- Carries the name of a mains-powered roof fan, to be read by a fitter standing at the cabinet.
- Goes on one sloping side of the fan's powder-coated steel hood. That face is flat, tilted 45°, 31.5 mm from the bend at its top to its lower edge, and at least 389 mm long. The label sits at its middle.
- It must not lift at the edges when the hood is wiped or splashed, and must stay legible for the fan's life.
- Workshop air, -10 to +55 °C; no load.
- 4,000 a year.

Polyester with an adhesive back takes water, wiping and this temperature range, and sticks to a flat painted face without holes in the hood.

The label is 60 mm long and 20 mm high. Centred on the 31.5 mm face, that leaves nearly 6 mm above and below, so no edge runs onto the bend or over the lower edge, where it would start to peel. The length gives room for the name.

The corners are rounded at 1.5 mm, because a sharp corner is the first place a cloth catches. The sheet is 0.5 mm thick and is cut on a steel-rule die.

The part in CadQuery (millimetres):

```python
"""Label."""

import cadquery as cq

LABEL_L, LABEL_W, LABEL_T, LABEL_R = 60, 20, 0.5, 1.5

result = (
    cq.Workplane("XY")
    .rect(LABEL_W, LABEL_L)
    .extrude(LABEL_T)
    .edges("|Z")
    .fillet(LABEL_R)
)
```
